A screw presenter has to lift off for cleaning and come back with its pick-up nest in exactly the same place. You're designing the plate it stands on. The datum is the point under the nest, x to the right, y to the rear.

The presenter weighs 2.8 kg, is flat underneath and covers x -21 to 204 and y -65 to 65. It has two 10 mm pins, at (0, 0) and (164, 0). Three 16 mm legs with M6 threads stand below, at (202, 2), (202, 108) and (4, 108). A guide block, 42 mm wide and 16 mm deep, stands on top, held by M4 screws from below at (172, -73.5) and (196, -73.5).

At first set-up the plate must shift 2 mm every way on its legs, adjusted from above. Moving work passes at x = -71, and a wall stands at x = 249. Forty a year.

The nest's place matters most, so the pin under it gets a close reamed hole, 10.02 mm. The second pin only stops rotation and gets a slot 16 mm long, so pin spacing can't jam the presenter.

The plate is 10 mm 6061, laser cut, then milled and reamed. For set-up, 10 mm holes round the M6 screws give 2 mm each way. One screw lies under the presenter, so all three heads and their thick washers sit in recesses 22 mm wide and 6.5 mm deep. That leaves 3.5 mm of metal to clamp.

The presenter's middle falls about 54 mm outside the triangle of the legs, and that of the plate itself, which weighs 1.3 kg, about 34 mm. The rear right screw therefore holds the plate down, with roughly (28 × 54 + 13 × 34) / 93 = 21 N, which is easy for M6.

The outline covers presenter, legs and guide block, and stays 47 mm clear of the moving work.

The part in build123d (millimetres):

```python
"""Stand plate. The presenter's two pins drop into it, so that the nest comes back to its taught place.

The brief's datum, the point under the nest, lies here at x = 161, y = 290; z = 0 is the plate's underside.
"""

from build123d import *

UP = (0, 0, 1)
RIGHT = (1, 0, 0)
LEFT = (-1, 0, 0)
BACK = (0, 1, 0)
BOTH = (-1, 1)
CLEAR = {3: 3.4, 4: 4.5, 5: 5.5, 6: 6.6, 8: 9, 10: 11, 16: 17.5}
LEAD_IN = 0.5
EASY = 0.02
HEAD_Y = 290
FEEDER_X = (140, 365)
FEEDER_W = 130
NEST_X = 161
STAND_T = 10
STAND_Y = (205, 415)
STAND_LEGS = ((363, 292), (363, 398), (165, 398))
FEEDER_PINS, FEEDER_PIN_D = ((NEST_X, HEAD_Y), (325, HEAD_Y)), 10  # one right under the nest in a reamed hole, one in a slot
SETTING_HOLE = 10
SETTING_RECESS = (22, 6.5)
STOP_BLOCK, STOP_BLOCK_X, STOP_BLOCK_HOLES = (42, 16, 25), 345, 24
STOP_BLOCK_Y = HEAD_Y - FEEDER_W / 2 - 0.5 - STOP_BLOCK[1] / 2


def at(point, axis=UP, x_dir=None):
    """A place whose z points along axis."""
    return Location(Plane(origin=point, z_dir=axis, x_dir=x_dir or (BACK if axis in (RIGHT, LEFT) else RIGHT)))


def spots(points, axis=UP, x_dir=None):
    return [at(point, axis, x_dir) for point in points]


def flat(points, z, axis=UP):
    return spots([(x, y, z) for x, y in points], axis)


def holes(where, d, depth):
    with Locations(*where):
        Cylinder(d / 2, depth, align=(Align.CENTER, Align.CENTER, Align.MAX), mode=Mode.SUBTRACT)


def seat(where, d, depth):
    """A reamed or bored hole with its lead-in."""
    holes(where, d, depth)
    with Locations(*where):
        Cone(d / 2, d / 2 + LEAD_IN, LEAD_IN, align=(Align.CENTER, Align.CENTER, Align.MAX), mode=Mode.SUBTRACT)


def outline(corners, radius=0, plane=Plane.XY):
    with BuildSketch(plane) as sketch:
        with BuildLine():
            FilletPolyline(*corners, radius=radius, close=True) if radius else Polyline(*corners, close=True)
        make_face()
    return sketch.sketch


def prism(sketch, way, amount, mode=Mode.ADD):
    extrude(sketch, amount=amount, dir=way, mode=mode)


STOP_BLOCK_SCREWS = [(STOP_BLOCK_X + s * STOP_BLOCK_HOLES / 2, STOP_BLOCK_Y) for s in BOTH]

(front, rear), x0, x1, ear = STAND_Y, FEEDER_X[0] - 3, FEEDER_X[1] + 5, STAND_LEGS[0][0] + 17
with BuildPart() as plate:
    prism(outline([(x0, front), (x1, front), (ear, front + 70), (ear, rear), (x0, rear)], 4), UP, STAND_T)
    holes(flat(STAND_LEGS, STAND_T), SETTING_HOLE, STAND_T)
    holes(flat(STAND_LEGS, STAND_T), *SETTING_RECESS)
    seat(flat(FEEDER_PINS[:1], STAND_T), FEEDER_PIN_D + EASY, STAND_T)
    with BuildSketch():
        with Locations(FEEDER_PINS[1]):
            SlotOverall(FEEDER_PIN_D + 6, FEEDER_PIN_D + 0.2)
    extrude(amount=STAND_T, mode=Mode.SUBTRACT)
    holes(flat(STOP_BLOCK_SCREWS, STAND_T), CLEAR[4], STAND_T)

result = plate.part
```
